On the sliding block of a 6 V headlight switch, one conductor must join the feed contact to the parking lamp contact in two positions, and add the headlamp contact in the last one only. The block is 13 mm square with its inner end as datum; every face has V valleys 0.98 mm deep at 7.4 mm (headlamps), 11.4 mm (parking) and 15.4 mm (off), with 26 degree flanks and pointed crests midway. Sprung noses 7 mm wide slide over them with 5 to 8 N, the headlamp contact on the face between the other two and an idle one on the fourth; the conductor lies flush in the block, carries 18 A at its worst place, and is needed 150,000 times a year.

Three neighbouring faces need one conductor, so a band runs round the block with a tongue on each of them. It is 0.5 mm C260 brass from a progressive die: the tongues are waved first, then the band is bent to a U. After fitting, two tabs are folded on to the fourth face, below the idle contact's track, so no fastener is needed.

The band is 3.6 mm wide, or 1.8 mm². Between two faces it has about 0.43 mΩ and loses 8 mV at 18 A.

The tongues are 8 mm wide for 7 mm noses, and follow the valleys. The headlamp tongue lines one valley and ends at the 9.4 mm crest. The other two line both lit valleys and end at 13.4 mm. Each circuit thus changes at a crest, from which the noses throw the block on. The feed and parking noses stay on brass between the two lit positions, so those lamps do not blink.

The model, in OpenSCAD:

```openscad
// Contact bridge. A band round the slider. Its short tongue lines the last seat of the headlamp contact, the long ones both lit seats of the feed and parking lamp contacts.

$fn = 96;

STEP = 4; // off to parking, and parking to headlamps
SLIDER_W = 13;
SLIDER_CORNER = 2;
SEAT_HEAD = 7.4; // along the slider
FLANK = 26; // each seat is a V, whose flanks run up to pointed crests half a step away
SEAT_DEPTH = STEP / 2 * tan(FLANK);
BRIDGE_T = 0.5;
BRIDGE_BEND = 0.4;
BRIDGE_Z = 1.2;
BAND_W = 3.6;
BRIDGE_TAB = 2.8;
TONGUE_W = 8;
TONGUES = [[0, 1], [90, 2], [-90, 2]]; // the seats that the bridge lines on each face of the slider, from the headlamp contact's face round

// Corners of a line of legs, each a length and a heading.
function run(start, legs, i = 0) =
    i == len(legs) ? [start]
    : concat([start], run(start + legs[i][0] * [cos(legs[i][1]), sin(legs[i][1])], legs, i + 1));

// A face of the slider from the middle of the bridge's band through so many seats to the next crest, at a depth under the surface.
function track(seats, sunk) =
    let (r = SLIDER_W / 2, drop = sunk / cos(FLANK), start = SEAT_HEAD - STEP / 2)
    [
        [r - sunk, BRIDGE_Z + BAND_W / 2],
        [r - sunk, start - sunk * tan(FLANK / 2)],
        for (n = [1 : 2 * seats]) [r - drop - SEAT_DEPTH * (n % 2), start + n * STEP / 2]
    ];

// A tongue of the bridge; the corner of its end is the crest.
function tongue_line(seats) =
    let (line = track(seats, BRIDGE_T / 2), last = len(line) - 1)
    [
        for (i = [0 : last - 1]) line[i],
        run(line[last], [[BRIDGE_T / 2 * tan(FLANK), 90 - FLANK]])[1]
    ];

BAND = SLIDER_W - BRIDGE_T;
BAND_BEND = SLIDER_CORNER - BRIDGE_T;
BRIDGE_LINE = run(
    [-BAND / 2, BRIDGE_TAB - BAND / 2],
    [[BRIDGE_TAB, -90], [BAND, 0], [BAND, 90], [BAND, 180], [BRIDGE_TAB, -90]]
);
OPEN_END = -BAND / 2 - BRIDGE_TAB + 0.75; // the tabs before they are folded, less the bend's deduction
OPEN_BRIDGE_LINE = [[OPEN_END, -BAND / 2], BRIDGE_LINE[2], BRIDGE_LINE[3], [OPEN_END, BAND / 2]];

function left(u) = [-u.y, u.x];

// One side of a strip, at a distance to the left of its mid-line, which bends at radius r.
function strip_side(corners, side, r) =
    let (
        last = len(corners) - 1,
        headings = [for (i = [0 : last - 1]) let (d = corners[i + 1] - corners[i]) d / norm(d)]
    )
    [
        corners[0] + left(headings[0]) * side,
        for (i = [1 : last - 1])
            let (
                u = headings[i - 1],
                v = headings[i],
                turn = atan2(cross(u, v), u * v),
                centre = corners[i] - u * r * tan(abs(turn) / 2) + left(u) * r * sign(turn),
                steps = ceil($fn * abs(turn) / 360)
            )
            for (k = [0 : steps])
                let (a = turn * k / steps)
                centre + (left(u) * cos(a) - u * sin(a)) * (side - r * sign(turn)),
        corners[last] + left(headings[last - 1]) * side
    ];

// The edge view of a strip that is bent along a mid-line, with the inner radius bend.
module strip(corners, thickness, bend) {
    r = bend + thickness / 2;
    up = strip_side(corners, thickness / 2, r);
    down = strip_side(corners, -thickness / 2, r);
    // up one side of the strip and back down the other
    polygon(concat(up, [for (i = [len(down) - 1 : -1 : 0]) down[i]]));
}

module tongue(seats) {
    rotate([90, 0, 0])
        linear_extrude(TONGUE_W, center = true)
            strip(tongue_line(seats), BRIDGE_T, BRIDGE_BEND);
}

folded = true;

module bridge() {
    translate([0, 0, BRIDGE_Z])
        linear_extrude(BAND_W)
            strip(folded ? BRIDGE_LINE : OPEN_BRIDGE_LINE, BRIDGE_T, BAND_BEND);
    for (t = TONGUES)
        rotate([0, 0, t[0]])
            tongue(t[1]);
}

bridge();
```
